A vacuum chamber's heavy door swings on this fixed upright column. Heights are in mm above the deck on which it stands.
- Deck: an M20 bolt from below reaches 35 up into the column. The base's side lies 42 from the column's axis.
- Two 6008 ball bearings, bore 40, inner rings 49 across, at 199 to 214 and 784 to 799. They are lowered on from above, together with the door's arms.
- The hub round the lower bearing turns with the door; its underside lies at 199.
- A brace, 15 thick with a 40.05 hole, holds the column sideways at 802 to 817.
- A cap on top has an M12 bolt that reaches 40 down from 817.
- Door and its load: 3.9 kN, centred 0.7 m from the axis.
- Ten a year, used indoors.

Door and load pull with 3.9 x 0.7 = 2.73 kN m, which the column passes to deck and brace. It is turned from 304 bar, 817 mm long.

From 199 mm up it is 40 mm thick right to the top, so both bearings and the brace slide on from above. Deck and brace each hold 2.73 / 0.81 = 3.4 kN. The worst bending is at the lower bearing: 3.4 kN x 207 mm / 6283 mm³ = 112 MPa, against a yield of about 200 MPa. Without the brace it would be 434 MPa, so the column relies on it.

The foot is 76 mm across, for a broad seat on the deck that stays 4 mm inside the base's edge. On its top a collar, 48 mm across and 3 mm high, carries the lower bearing. It touches only the inner ring and keeps the turning hub clear of the foot.

The M20 thread is 45 mm deep and the M12 thread 48 mm, so neither bolt bottoms.

The model, in CadQuery:

```python
"""Hinge column."""

import cadquery as cq

DECK_Z = 616
AXIS_Z = 1115
ARM_Z, ARM_H = 250, 100  # the door's arms: middles 250 above and below the chamber's level axis, which lies AXIS_Z over the floor; each 100 high
BRACE_Z, BRACE_T = AXIS_Z + ARM_Z + ARM_H / 2 + 3, 15
COLUMN_D = 76

low, top = AXIS_Z - ARM_Z - ARM_H / 2 - DECK_Z, BRACE_Z + BRACE_T - DECK_Z

result = (
    cq.Workplane("XZ")
    .polyline([
        (0, 0),
        (COLUMN_D / 2, 0),
        (COLUMN_D / 2, low - 5),
        (COLUMN_D / 2 - 2, low - 3),
        (24, low - 3),
        (24, low),
        (20, low),
        (20, top - 1.5),
        (18.5, top),
        (0, top),
    ])
    .close()
    .revolve(360, (0, 0), (0, 1))
    .faces("<Z").workplane().hole(20, 45)
    .faces(">Z").workplane().hole(12, 48)
)
```
